Please design the lower body plate of a caged inspection drone; 150 a year. Datum: midway between the arms, x across, y to the tail, mm.

Four arms of 2.66 plate on edge start at (±34, ±55) and run outward at 28° to x. Each drops two tenons from above, 3–13 and 19–29 along it, 1.9 deep, tips rounded 0.5. A 2.2 screw holds each arm at (±49.8, ±58.3).

M3 screws: posts (±51, ±75), (±34.3, 10), (±40, 108.5); nose wall (±28, −78.5); power board (±26, −72), (±26, −40); payload, 160 g, threaded here, (±34.7, ±20). Pegs of 3.3: (±28.5, −33.5), (±33.5, 36), (±33.5, 100), (±18, 108.5). A rangefinder looks down: 9.5 lenses at (±6.5, −66), M2 at (±13.5, −66).

A side bump sends 2,250 N along an arm, shared equally with a second plate above. Battery leads lie on it, tied down at (±34.5, −5). Every gram counts.

Battery leads lie on the plate, so it should insulate: 2 mm phenolic laminate, routed, which needs no tool at this volume.

The outline follows the joints, 130 wide at the arms and 78 at the waist. Four windows, three of 52 × 38 and one of 40 × 22, take out the middle, where nothing is fixed; bars of 4 to 5 remain between them.

The arms' push decides the mortises. Two plates with two tenons each share 2,250 N, so each tenon brings 563 N. On a flat end of 2.66 × 1.4 that is about 150 MPa, to be tested. A router leaves round corners, so the reliefs of radius 1.2 run into the long sides and the whole end bears. The mortises are 10.1 × 2.76. Their lead-ins, 0.6 on the upper face, also spare the ends.

The payload's holes are 4.2, for M3 press nuts, because 2 mm of laminate holds no thread.

The part in FreeCAD (millimetres):

```python
"""Floor."""

import math
import FreeCAD as App
import Part
from FreeCAD import Vector

SIDES = (1, -1)
CORNERS = [(1, -1), (-1, -1), (-1, 1), (1, 1)]  # front left, front right, rear right, rear left
M2_HOLE = 2.2
M3_HOLE = 3.2
TAPPING_HOLE = 2.5
RELIEF_R = 1.2  # clears the cutter's radius in square corners
ARM_ROOT = (34, 55)
ARM_ANGLE = 28
ARM_T = 2.66
TENONS = ((3, 13), (19, 29))
LEAD_IN = 0.6
PLATE_T = 2
FRONT_POST, SIDE_POST, ROOT_POST, TAIL_POST = (51, -75), (34.3, 10), (51, 75), (40, 108.5)
FLOOR_LACING = (34.5, -5)
PAYLOAD_HOLES, PRESS_NUT = (69.4, 40), (4.2, 5.5, 1.5)  # four M3 press nuts beside the battery take the payload's bracket; hole, body and its height
ESC_S = 19
ESC_FOOT = (-3.5, 3.2)  # a screw through the floor, beside the arm, holds the arm upright before the plate above is on
BODY_X, NOSE_Y, TAIL_Y = 39, -84, 114
RANGER_SCREW_X = 13.5
RANGER_LENS_D = 9.5
RANGER_LENS_X = 6.5
DOWN_RANGER_Y = -66
NOSE_BOSS = (28, -78.5)
POWER_Y = -56
POWER_HOLES = (52, 32)
PEG_HOLE = 3.5
FLOOR_PEGS = [(28.5, -33.5), (33.5, 36), (33.5, 100)]
KEEPER_PEG = (18, TAIL_POST[1])


def sin(a):
    return math.sin(math.radians(a))


def cos(a):
    return math.cos(math.radians(a))


def both_sides(points):
    """The points and their mirror images across x = 0."""
    return [(s * p[0], *p[1:]) for s in SIDES for p in points]


def symmetric(half):
    """A whole outline from its left half."""
    return [*half, *[(-p[0], *p[1:]) for p in reversed(half)]]


def grid(pitch, y=0):
    return [(sx * pitch[0] / 2, y + sy * pitch[1] / 2) for sx, sy in CORNERS]


def line(a, b):
    return Part.LineSegment(a, b).toShape()


def arc(a, b, c):
    return Part.Arc(a, b, c).toShape()


def outline(corners):
    """A face from corners (x, y, radius)."""
    ends = []
    for before, at, after in zip([corners[-1], *corners], corners, [*corners[1:], corners[0]]):
        p = Vector(at[0], at[1], 0)
        a = (Vector(before[0], before[1], 0) - p).normalize()
        b = (Vector(after[0], after[1], 0) - p).normalize()
        r, half = at[2], a.getAngle(b) / 2
        reach = r / math.tan(half)
        ends.append((p + a * reach, p + (a + b).normalize() * (r / math.sin(half) - r), p + b * reach))
    edges = []
    for this, following in zip(ends, [*ends[1:], ends[0]]):
        edges.append(arc(*this))
        edges.append(line(this[-1], following[0]))
    return Part.Face(Part.Wire(edges))


def plan(place, x, y, z=0):
    p = place.multVec(Vector(x, y, z))
    return p.x, p.y


def arm_frame(sx, sy):
    """x runs out along the arm from its root."""
    angle = math.degrees(math.atan2(sy * sin(ARM_ANGLE), sx * cos(ARM_ANGLE)))
    return App.Placement(Vector(sx * ARM_ROOT[0], sy * ARM_ROOT[1], 0), App.Rotation(Vector(0, 0, 1), angle))


BAY = [-sx * sy for sx, sy in CORNERS]  # the side of each arm that looks into the side bay
MORTISES = [(arm_frame(*corner) * App.Placement(Vector((a + b) / 2, 0, 0), App.Rotation()), b - a + 0.1) for corner in CORNERS for a, b in TENONS]  # place and length
MORTISE_W = ARM_T + 0.1


def mortise(length):
    """A mortise's face, centred on the origin."""
    x, y, r = length / 2, MORTISE_W / 2, RELIEF_R
    # the reliefs lie in the sides, so that the whole of each end bears
    return Part.Face(Part.Wire([
        line(Vector(x, -y, 0), Vector(x, y, 0)),
        arc(Vector(x, y, 0), Vector(x - r, y + r, 0), Vector(x - 2 * r, y, 0)),
        line(Vector(x - 2 * r, y, 0), Vector(-x + 2 * r, y, 0)),
        arc(Vector(-x + 2 * r, y, 0), Vector(-x + r, y + r, 0), Vector(-x, y, 0)),
        line(Vector(-x, y, 0), Vector(-x, -y, 0)),
        arc(Vector(-x, -y, 0), Vector(-x + r, -y - r, 0), Vector(-x + 2 * r, -y, 0)),
        line(Vector(-x + 2 * r, -y, 0), Vector(x - 2 * r, -y, 0)),
        arc(Vector(x - 2 * r, -y, 0), Vector(x - r, -y - r, 0), Vector(x, -y, 0)),
    ]))


def slot(length, width, z):
    """A round-ended wire, centred on the z axis."""
    r = width / 2
    x = length / 2 - r
    return Part.Wire([
        line(Vector(-x, -r, z), Vector(x, -r, z)),
        arc(Vector(x, -r, z), Vector(x + r, 0, z), Vector(x, r, z)),
        line(Vector(x, r, z), Vector(-x, r, z)),
        arc(Vector(-x, r, z), Vector(-x - r, 0, z), Vector(-x, -r, z)),
    ])


def centre_plate(half, windows, holes, inner_face):
    """Floor or deck: mortises for the arms, holes for posts and nose wall, windows (x, y, width, length, radius) and holes [(diameter, places)]."""
    up = Vector(0, 0, PLATE_T)
    plate = outline(symmetric(half)).extrude(up)
    cuts = [mortise(length).extrude(up).transformed(place.toMatrix()) for place, length in MORTISES]
    for x, y, width, length, radius in windows:
        corners = [(x + px, py, radius) for px, py in reversed(grid((width, length), y))]
        cuts.append(outline(corners).extrude(up))
    for d, places in [(M3_HOLE, both_sides([FRONT_POST, SIDE_POST, ROOT_POST, TAIL_POST, NOSE_BOSS])), *holes]:
        for x, y in places:
            cuts.append(Part.makeCylinder(d / 2, PLATE_T, Vector(x, y, 0)))
    plate = plate.cut(cuts)

    # lead-ins for the tenons
    depth = LEAD_IN + 0.1
    end = inner_face + depth * (-1 if inner_face else 1)
    lead_ins = []
    for place, length in MORTISES:
        l, w = length - LEAD_IN, MORTISE_W + 2 * LEAD_IN
        lead_in = Part.makeLoft([slot(l, w, inner_face), slot(l - 2 * depth, w - 2 * depth, end)], True, True)
        lead_ins.append(lead_in.transformed(place.toMatrix()))
    return plate.cut(lead_ins)


COVER_FEET = [plan(arm_frame(*corner), ESC_S + ESC_FOOT[0], bay * (ARM_T / 2 + ESC_FOOT[1])) for corner, bay in zip(CORNERS, BAY)]
PLATE_NOSE = [(56.5, NOSE_Y - 1, 3), (66, -63, 3)]
PLATE_TAIL = [(66, 63, 3), (57, 81, 4), (BODY_X, 84, 3), (BODY_X, 101, 2), (45, 104, 3), (45, TAIL_Y, 4)]

windows = [(0, y, 52, 38, 7) for y in (-7, 35, 77)] + [(0, -42, 40, 22, 5)]
holes = [(M3_HOLE, grid(POWER_HOLES, POWER_Y) + both_sides([FLOOR_LACING])), (M2_HOLE, both_sides([(RANGER_SCREW_X, DOWN_RANGER_Y)])), (RANGER_LENS_D + 0.5, both_sides([(RANGER_LENS_X, DOWN_RANGER_Y)])),
         (TAPPING_HOLE, COVER_FEET), (PEG_HOLE, both_sides([*FLOOR_PEGS, KEEPER_PEG])), (PRESS_NUT[0], grid(PAYLOAD_HOLES))]

result = centre_plate([*PLATE_NOSE, (BODY_X, -46.5, 4), (BODY_X, 46.5, 4), *PLATE_TAIL], windows, holes, PLATE_T)
Part.show(result)
```
